The control box of a survey trolley needs a front that carries its operating units and comes off for wiring. Datum: middle of the box's lower edge; x right, z up.

- Space: 294 mm wide between two cheeks, 360 mm high. From 15 mm in front of the panel's face, screw heads at x = ±22 hang down to z = 354; below, a flange stands out 3 mm past that face, its top at z = 0. M4 threads in the box at x = ±40, ±120, z = 5 and 355.
- Two 60 mm fans behind, at (±55, 308), with M4 threads on a 50 mm square. Fingers must stay out.
- Rocker switch at (-95, 246): snaps into a cut-out 22 x 28.7 mm.
- Fuse block behind, at (0, 220): access 80 x 50 mm; M3 threads at x = ±48. A sealed hatch covers it, with M3 screws at ±50, ±33 from its centre.
- Receiver at (43, 116): body 118 x 76 mm enters from the front, 0.9 kg; M3 screws at ±64, ±42 from its centre.
- Dripping tunnels. The roof above overhangs this front by 88 mm, and foam strips on the box's side edges, from x = ±142 to ±146, seal against the panel's back.
- Ten a year.

Everything here is an opening or a screw in one flat face, so the panel is laser cut from 3 mm 5052-H32; the holes that need threads or countersinks are finished in a jig. Three millimetres gives six turns of M3, enough to hold hatch and receiver without loose nuts behind.

It measures 292 x 359 mm, which leaves 1 mm at each cheek and 0.5 mm at top and bottom, so it comes off its seat without jamming. It can't be drawn straight out, because its top edge would meet the screw heads above: it comes forward 8 mm, drops 8 mm in front of the flange, and then draws out under them. Eight 4.5 mm holes take its own screws.

Each fan blows through three rings of slots, cut into quarters by 4 mm spokes. The slots are 4 mm wide, to keep a fingertip from the blades, which turn about 10 mm behind the panel's face: ISO 13857 asks for 2 mm behind a slot of that width, but for 20 mm behind one of 8 mm. The rings, at radii of 12 to 16, 18 to 22 and 24 to 28 mm, leave the same open area outside the fan's 26 mm hub as two rings of 8 mm slots, at 8 to 16 and 19 to 27 mm, would. The grille needs no separate guard.

The receiver's opening is 119 x 77 mm, 0.5 mm clear all round. The fuse block's two screws are countersunk, because they lie under the hatch's seal and must not lift it. The switch's opening matches its clips.

The part in CadQuery (millimetres):

```python
"""Front panel, drawn flat: x runs right and y up (the brief's z) from the middle of the box's lower edge; its back is at z = 0, its outer face at z = 3."""

import cadquery as cq

SIDES = (-1, 1)
CORNERS = [(sx, sy) for sy in SIDES for sx in SIDES]  # lower left, lower right, upper left, upper right
CLEAR = {3: 3.4, 4: 4.5, 5: 5.5, 6: 6.6, 8: 9}
SUNK_HEAD = 2.24  # ISO 10642 head, in diameters
BOX_X = 147
BOX_H = 360
BOX_PLATE_T = 10
PANEL_T = 3
PANEL_PLAY = 1
PANEL_END_PLAY = 0.5
PANEL_SCREW_X = (-120, -40, 40, 120)
FAN_X = 55
FAN_Z = 308
FAN = 60
FAN_PITCH = 50
GRILLE_RINGS = ((12, 16), (18, 22), (24, 28))  # inner and outer radii; slots 4 wide keep fingertips from the blades
GRILLE_SPOKE = 4
SWITCH_AT = (-95, 246)
SWITCH_CUT = (22, 28.7)
HATCH_Z = 220
HATCH_CUT = (80, 50)
HATCH_SCREW = (50, 33)
FUSE_PITCH = 96
RECEIVER_AT = (43, 116)
RECEIVER_BODY = (118, 76, 130)
RECEIVER_SCREW = (64, 42)


def four(x, y):
    return [(sx * x, sy * y) for sx, sy in CORNERS]


def around(centre, spots):
    return [(centre[0] + x, centre[1] + y) for x, y in spots]


def rounded_plate(centre, width, height, radius):
    """A plate as thick as the panel, with rounded corners."""
    return cq.Workplane("XY").center(*centre).rect(width, height).extrude(PANEL_T).edges("|Z").fillet(radius)


EDGE_ROWS = (BOX_PLATE_T / 2, BOX_H - BOX_PLATE_T / 2)
PANEL_SCREWS = [(x, z) for z in EDGE_ROWS for x in PANEL_SCREW_X]
FANS = [(side * FAN_X, FAN_Z) for side in SIDES]
FAN_SCREWS = [spot for fan in FANS for spot in around(fan, four(FAN_PITCH / 2, FAN_PITCH / 2))]
HATCH_SCREWS, RECEIVER_SCREWS = around((0, HATCH_Z), four(*HATCH_SCREW)), around(RECEIVER_AT, four(*RECEIVER_SCREW))
FUSE_SCREWS = [(side * FUSE_PITCH / 2, HATCH_Z) for side in SIDES]

grilles = cq.Workplane("XY")
for inner, outer in GRILLE_RINGS:
    grilles = grilles.union(cq.Workplane("XY").pushPoints(FANS).circle(outer).circle(inner).extrude(PANEL_T))
for spoke in ((FAN, GRILLE_SPOKE), (GRILLE_SPOKE, FAN)):
    grilles = grilles.cut(cq.Workplane("XY").pushPoints(FANS).rect(*spoke).extrude(PANEL_T))

panel = (
    rounded_plate((0, BOX_H / 2), 2 * (BOX_X - PANEL_PLAY), BOX_H - 2 * PANEL_END_PLAY, 1)
    .cut(grilles)
    .cut(cq.Workplane("XY").center(*SWITCH_AT).rect(*SWITCH_CUT).extrude(PANEL_T))
    .cut(rounded_plate((0, HATCH_Z), *HATCH_CUT, 4))
    .cut(rounded_plate(RECEIVER_AT, RECEIVER_BODY[0] + 1, RECEIVER_BODY[1] + 1, 2))
)
panel = (
    panel.faces(">Z")
    .workplane(origin=(0, 0, 0))
    .pushPoints(PANEL_SCREWS + FAN_SCREWS)
    .hole(CLEAR[4])
    .pushPoints(HATCH_SCREWS + RECEIVER_SCREWS)
    .hole(3)  # tapped M3
    .pushPoints(FUSE_SCREWS)
    .cskHole(CLEAR[3], SUNK_HEAD * 3, 90)
)

result = panel
```
